- Passes radio-frequency current from a massage head into the skin while it glides.
- Datum: outer surface of an insulating plastic face, 6 mm thick there.
- Hole: 5 mm, countersunk outside for an O-ring of 5 x 1 mm.
- Six sit on a 46 mm circle, so their centres are 23 mm apart; they must not touch.
- A temperature probe in the middle stands 9 mm proud and must meet the skin together with them.
- Behind the face, an M3 x 6 screw holds a cable tag and washer, 1.3 mm together.
- Load: up to 120 N if one takes the whole push; about 35 W each.
- Oil, sweat, disinfectant.
- 1,200 a year.

Sweat and disinfectant rule out plated metal, which would wear through on the skin. Stainless 316 conducts well enough, resists both, and polishes smooth. The shape is fully round, so one turning covers disc, stem and thread.

The disc is 20 mm across, which leaves 3 mm between neighbours. It stands 9 mm high, level with the probe, and its edge is rounded by 4 mm so that it glides without digging in.

A 4.96 mm stem passes through the face and seats the O-ring under the disc. The screw clamps the tag against steel, so that the contact does not depend on plastic that creeps. A stem of 6 mm, exactly the face's thickness, would not ensure this: with ±0.05 mm on each it could end 0.1 mm short, which would leave the 7 mm washer bearing on plastic. The stem is therefore 6.1 ±0.02 mm long, and the face's designer is asked to hold the face to 6 ±0.05 mm there; the steel then stands 0.03 to 0.17 mm proud, and the O-ring takes up that play. The M3 thread is 6 mm deep; after tag and washer the screw engages 4.7 mm of it.

The model, in build123d:

```python
"""Electrode. Its stem passes the face and stands 0.1 proud of its back, so that the screw clamps the lead's tag on steel alone"""

import math
from collections import namedtuple
from functools import cache
from build123d import *

SLIP = 0.04
ELECTRODE_D = 20
ELECTRODE_H = 9
ELECTRODE_STEM = 5
FACE_T = 6
STEM_L = FACE_T + 0.1  # held to 0.02 either way, for a face held to 0.05
METRIC = {2.5: (0.45, 2.9, 4.5, 2), 3: (0.5, 3.4, 5.5, 2.5), 4: (0.7, 4.5, 7, 3), 5: (0.8, 5.5, 8.5, 4), 6: (1, 6.6, 10, 5), 8: (1.25, 9, 13, 6), 10: (1.5, 11, 16, 8)}
FLIP = Rot(180, 0, 0)
Drill = namedtuple("Drill", "at d depth tap thread sink ream", defaults=(0, 0, 0, False))  # at: z points out of the work


def tapped(places, screw, thread, through=False):
    pitch = METRIC[screw][0]
    return [Drill(at, round(screw - pitch, 2), thread + (0 if through else 3 * pitch), screw, thread) for at in places]


def shaped(points, edge=0):
    """A closed outline. A third number rounds its corner, or chamfers it if negative; other square outside corners are broken by edge."""
    flat, bends = [Vector(p[0], p[1]) for p in points], []
    sense = math.copysign(1, sum(a.cross(b).Z for a, b in zip(flat, flat[1:] + flat[:1])))
    for k, (point, here) in enumerate(zip(points, flat)):
        back, on = flat[k - 1] - here, flat[(k + 1) % len(flat)] - here
        roomy, back, on = min(back.length, on.length) > 2.5 * edge, back.normalized(), on.normalized()
        size = point[2] if len(point) > 2 else -edge * (sense * on.cross(back).Z > 0.99 and here.X > 0 and roomy)
        half = math.radians(back.get_angle(on)) / 2
        leg = size / math.tan(half) if size > 0 else -size
        crown = [here + (back + on).normalized() * (size / math.sin(half) - size)] if size > 0 else []
        bends.append([here + back * leg, *crown, here + on * leg][::int(sense)])
    bends = bends[::int(sense)]
    runs = [run for bend, following in zip(bends, bends[1:] + bends[:1]) for run in (bend, [bend[-1], following[0]]) if (run[0] - run[-1]).length > 1e-6]
    return Face(Wire([(Edge.make_line if len(run) == 2 else Edge.make_three_point_arc)(*run) for run in runs]))


def turned(points, edge=0.3):
    """A body of revolution about z, from an outline of radius and z."""
    with BuildPart() as part:
        with BuildSketch(Plane.XZ):
            add(shaped(points, edge))
        revolve(axis=Axis.Z)
    return part.solid()


@cache
def hole_body(d, depth, tap, thread, sink):
    lead = 0.3  # starts clear of a curved face
    mouth = [(tap / 2, lead), (tap / 2, -thread)] if tap else [(sink / 2 + lead, lead), (d / 2, (d - sink) / 2)] if sink else [(d / 2, lead)]
    rest = [] if thread == depth else [(d / 2, -thread), (d / 2, -depth)] if tap else [(d / 2, -depth)]
    return turned([(0, lead), *mouth, *rest, (0, -depth - 0.3 * d)], 0)


def cut(*bodies):
    add(list(bodies), mode=Mode.SUBTRACT)


def drill(holes):
    cut(*[hole.at * hole_body(*hole[1:-1]) for hole in holes])


ELECTRODE_HOLES = tapped([Pos(0, 0, -STEM_L) * FLIP], 3, 6)

stem = (ELECTRODE_STEM - SLIP) / 2
with BuildPart() as electrode:
    add(turned([(0, -STEM_L), (stem, -STEM_L, -0.2), (stem, 0), (ELECTRODE_D / 2, 0), (ELECTRODE_D / 2, ELECTRODE_H, 4), (0, ELECTRODE_H)]))
    drill(ELECTRODE_HOLES)

result = electrode.part
```
